We need the beam that ties the two track units of a river crawler to its centre frame. Measure from the vehicle's centre line. The track units' inner plates stand at 717 on each side, and the beam fills the gap between them. It rests on two frame rails, 90 wide, centred at 220 each side. Equipment plates lie on top of it, and their underside must be 90 above the rails.

The worst case is the crane. The vehicle then hangs by two posts that stand on this beam at 255 each side, while a 600 kg track unit pulls down on each end, its weight acting at 855. Assume that one beam carries all of it.

The vehicle goes 10 m under water and is lifted out again. Twelve a year.

The beam is a straight member with both ends closed by welding, so a sawn length of hollow section does the job: S355, 90 × 90 × 5, cut square to 1,434 to fit between the plates. The 90 height is given by the rails below and the plates above.

Bending peaks at the posts: 5.9 kN × (855 − 255) = 3.5 kN m. The section modulus is about 43.8 cm³, which gives 81 MPa. That leaves a good margin on S355 for jolts and for the welds at the posts.

Water will find its way into a tube that is sunk and lifted. A 6 mm hole in the bottom wall, 60 from each end, lets it out whichever way the vehicle leans. The holes lie well outside the posts, where the bending is low. The tube is painted after welding.

The model, in OpenSCAD:

```openscad
// Cross beam. z runs along it from its left end, which lies 717 left of the vehicle's centre line; y points up.

$fn = 96;
eps = 0.01;

drain_d = 6;  // the frame's tubes flood and drain
track_x = 855;
beam_half = 126;
inner_t = 12;
beam_x = track_x - beam_half - inner_t;
main = 90;
main_wall = 5;

length = 2 * beam_x;
drains = [60, length - 60];

module rounded_rectangle(w, h, r) {
    offset(r = r)
        square([w - 2 * r, h - 2 * r], center = true);
}

module box_section(w, h, wall) {
    difference() {
        rounded_rectangle(w, h, 1.5 * wall);
        rounded_rectangle(w - 2 * wall, h - 2 * wall, 0.5 * wall);
    }
}

difference() {
    linear_extrude(height = length)
        box_section(main, main, main_wall);
    for (z = drains)
        translate([0, -main / 2 - eps, z])
            rotate([-90, 0, 0])
                cylinder(d = drain_d, h = main_wall + 1 + eps);
}
```
